The landing leg of a small aircraft is screwed to a plastic side wall 2.5 mm thick, which can't carry it alone. A part inside must pass the leg's load to the metal frame.

Datum: body's centre plane (outward) and joint plane (up); fore and aft from the leg.

- Wall: inner face 96.5 out at height 0, leaning inward by 1.5° toward the bottom. The floor inside is at -28.5.
- Leg: four M4 x 12 screws from outside, at heights of about -9 and -20, 22 fore and aft. They pass 6.5 mm of flange and wall.
- Battery tray, 1.5 thick, underside at -11: M4 x 6 screws from above, 63.5 out, 11 fore and aft.
- Frame foot, 2 thick, also at -11: the same screws, 77.5 out.
- Plugs fill the room below the tray up to 51 out.
- Load: 150 N upward on the skid, 100 mm outside the wall.
- 1,000 a year.

One face lies on a leaning wall and one under a level tray, along a straight length. That is an extruded angle in 6061, sawn to 56 mm and tapped in a jig. The die gives the 1.5° lean, so nothing is milled.

The upright is 6 thick and runs from height -25 to -4, behind both rows of leg screws. After flange and wall these have 5.5 mm left, so they get a full thread and don't stand out inside.

The shelf is 5 thick, with its top at -11 and its inner edge at 59, clear of the plugs. Its threads take the 4 to 4.5 mm that the tray's and frame's screws have left. No loose nuts are needed where no spanner reaches.

A hard landing brings 150 x 0.1 = 15 N m. Even if all of it enters the shelf, the section through two holes has 48 x 25 / 6 = 200 mm³ and sees 75 MPa, against a yield of about 240. The corner under the shelf has a 1.5 mm radius.

The part in build123d (millimetres):

```python
"""Backing angle. Takes a leg's load from the thin side wall into the tray and the side rail: y outward."""

import math
from build123d import *

DRAFT = 1.5
WALL = 2.5
HALF_WIDTH = 99
DECK_Z = -11
SOCKET_Z = -18
FLANGE_WIDTH = 56
BACKING_ZS, BACKING_THICK, BACKING_SHELF_X, BACKING_SHELF = (-25, -4), 6, 59, 5
STRUT_X, STRUT_YS = 63.5, (-11, 11)  # the tray's screws in a backing angle
SOCKET_SCREWS = tuple((x, y) for x in (-9, 2) for y in (-22, 22))
RAIL_SCREW_X = 77.5


def tan(degrees):
    return math.tan(math.radians(degrees))


def half_section(points):
    """A sketch of (diameter, z) points, to be revolved about z."""
    with BuildSketch(Plane.XZ) as sketch:
        with BuildLine():
            Polyline([(d / 2, z) for d, z in points], close=True)
        make_face()
    return sketch.sketch


def turned(points):
    with BuildPart() as part:
        revolve(half_section(points), Axis.Z)
    return part.part


def rods(points, d, z0, z1, draft=0):
    """Upright cylinders from z0 to z1 at the points; with draft they narrow toward z1."""
    rod = turned([(0, z0), (d, z0), (d - 2 * tan(draft) * abs(z1 - z0), z1), (0, z1)])
    return [Pos(x, y) * rod for x, y in points]


BACKING_WALL = Rot(0, 0, 90) * Pos(HALF_WIDTH + SOCKET_Z * tan(DRAFT), 0, SOCKET_Z) * Rot(0, 90 + DRAFT, 0) * Pos(0, 0, -WALL)
BACKING_SCREWS = [(x, y) for x in STRUT_YS for y in (STRUT_X, RAIL_SCREW_X)]


def backing_profile():
    """An upright that lies on the body's side and a shelf under the battery tray: x outward, y up."""
    outside = [(HALF_WIDTH - WALL + z * tan(DRAFT), z) for z in BACKING_ZS]
    with BuildSketch() as sketch:
        Polygon(*outside, *[(x - BACKING_THICK, z) for x, z in outside[::-1]], align=None)
        with Locations((BACKING_SHELF_X, DECK_Z)):
            Rectangle(HALF_WIDTH - BACKING_THICK - BACKING_SHELF_X, BACKING_SHELF, align=(Align.MIN, Align.MAX))
        fillet(sketch.vertices().sort_by_distance((outside[0][0] - BACKING_THICK, DECK_Z - BACKING_SHELF, 0))[0], 1.5)
    return sketch.sketch


with BuildPart() as part:
    extrude(Plane.YZ * backing_profile(), amount=FLANGE_WIDTH / 2, both=True)
    add([BACKING_WALL * rod for rod in rods(SOCKET_SCREWS, 4, 1, -BACKING_THICK - 0.1)], mode=Mode.SUBTRACT)  # M4
    add(rods(BACKING_SCREWS, 4, DECK_Z, DECK_Z - BACKING_SHELF), mode=Mode.SUBTRACT)  # M4

result = part.part
```
